A telescopic boom on an underwater vehicle is raised by a cylinder beneath it. Two side plates under the boom connect it to its pivot and to that cylinder; design the plate. We need 40 a year, two to a boom.

From the lift pivot, x along the boom and z up: the boom is a 6061 square tube, 101.6 mm wide, with its underside at z = 49.2, from x = 40 to 550. The pivot pin is 25 mm. The cylinder's pin is 16 mm, at (378, -22), and pushes with up to 33 kN, shared by both plates. The parts between the plates are 75.6 mm wide at the pivot and 75.4 mm at the cylinder.

The plates may not stand out past the tube's sides. Both pins must lie square to the boom. Seawater.

Between the tube's 101.6 mm width and the 75.6 mm joint there is 13 mm a side. A 12.7 mm 6061 plate, flush with the tube's side, leaves 76.2 mm between the pair.

Each plate takes half of 33 kN. On the 16 mm pin that is 16.5 kN / (16 × 12.7) = 81 MPa of bearing pressure, and about 52 MPa on the 25 mm pin.

The outline wraps the two pins: 40 mm radius at the pivot, 28 mm at the cylinder, so 20 mm of metal remains round the smaller hole. The top edge is straight, from x = 40 to 458, and gives 418 mm of weld along the tube, well past the cylinder's pin.

The plate is routed flat. Its two holes are drilled and reamed through both plates once they are welded on, so heat cannot put the pins out of line.

The part in CadQuery (millimetres):

```python
"""Boom cheek."""

import cadquery as cq
from math import acos, atan2, cos, hypot, sin

LINK_W = 101.6
LINK_GAP = 76.2
PIVOT_D = 25
ANCHOR_D = 16
LINK_END_R = 40
LONG_REACH = 378
ANCHOR_DROP = 22
BOOM_Z = 100
BOOM_X = (40, 550)


def lobes(plane, *circles):
    """Outline that runs anticlockwise round circles (x, y, r) like a belt; r = 0 is a corner and r < 0 a hollow."""
    runs = []
    for (x0, y0, r0), (x1, y1, r1) in zip(circles, circles[1:] + circles[:1]):
        out = atan2(y1 - y0, x1 - x0) - acos((r0 - r1) / hypot(x1 - x0, y1 - y0))
        runs.append(((x0 + r0 * cos(out), y0 + r0 * sin(out)), (x1 + r1 * cos(out), y1 + r1 * sin(out))))
    outline = cq.Workplane(plane).moveTo(*runs[0][0])
    for (_, b), (c, _) in zip(runs, runs[1:] + runs[:1]):
        outline = outline.lineTo(*b)
        if hypot(c[0] - b[0], c[1] - b[1]) > 1e-6:
            outline = outline.tangentArcPoint(c, relative=False)
    return outline.close()


def make_boom_cheek():
    top, thick = BOOM_Z - LINK_W / 2, (LINK_W - LINK_GAP) / 2
    return (
        lobes("XZ", (0, 0, LINK_END_R), (LONG_REACH, -ANCHOR_DROP, 28), (LONG_REACH + 80, top, 0), (BOOM_X[0], top, 0))
        .moveTo(0, 0)
        .circle(PIVOT_D / 2)
        .moveTo(LONG_REACH, -ANCHOR_DROP)
        .circle(ANCHOR_D / 2)
        .extrude(thick / 2, both=True)
    )


result = make_boom_cheek()
```
